Under the lower drawer of a filing cabinet, the front of the case needs closing down to the base. The gap lies between two posts whose facing sides are flat, 410 mm apart and 38 mm deep from the front. Measured from the top of the base, the drawer front's lower edge is at 83 mm and must never rub. Shoes and vacuum cleaners will knock against this piece, and it also keeps the posts square to each other at the bottom. It is seen from the front and should lie flush with the posts. We build 20,000 cabinets a year, with one in each.

A shallow tray does both jobs: it closes the gap and braces the posts. It is 0.6 mm DC01, blanked, folded on four sides and powder coated with the case.

The face is 410 mm wide and 79.9 mm high, which leaves 3 mm below the drawer front. All four flanges fold 38 mm to the rear. The end flanges lie flat against the full depth of the posts, with ample room for spot welds well apart, so the joint resists the posts leaning sideways. The lower flange lies on the base for welding. The upper one stiffens the edge that a shoe would otherwise dent.

The flanges stop short of each other at the corners, so the blank needs only plain notches and no corner has to be welded shut.

CAD program (CadQuery, mm):

```python
"""Plinth. The face is on y = 0 and the rear towards +Y; the origin is in the middle of the face, 39.95 mm above the top of the base. PLINTH_TOP counts from the floor."""

import cadquery as cq

WIDTH = 460
T = 0.6
POST_W, PLINTH_TOP = 25, 82
POST_D = 38
PAD_H = 1.5
OPENING = WIDTH - 2 * POST_W
CASE_Z = PAD_H + T  # sides, back and plinth stand on the base


def folded(width, depth, length, t=T):
    """Sheet folded to a channel along Z, open towards +Y; the inside radius is t."""
    centered = (True, False, True)
    outside = (
        cq.Workplane("XY")
        .box(width, depth, length, centered=centered)
        .edges("|Z and <Y")
        .fillet(2 * t)
    )
    inside = (
        cq.Workplane("XY", origin=(0, t, 0))
        .box(width - 2 * t, depth - t, length, centered=centered)
        .edges("|Z and <Y")
        .fillet(t)
    )
    return outside.cut(inside)


w = OPENING
h = PLINTH_TOP - CASE_Z
d = POST_D
t = T

ends = folded(w, d, h - 4 * t, t=t)
flanges = folded(h, d, w - 4 * t, t=t).rotate((0, 0, 0), (0, 1, 0), 90)

result = ends.union(flanges)
```
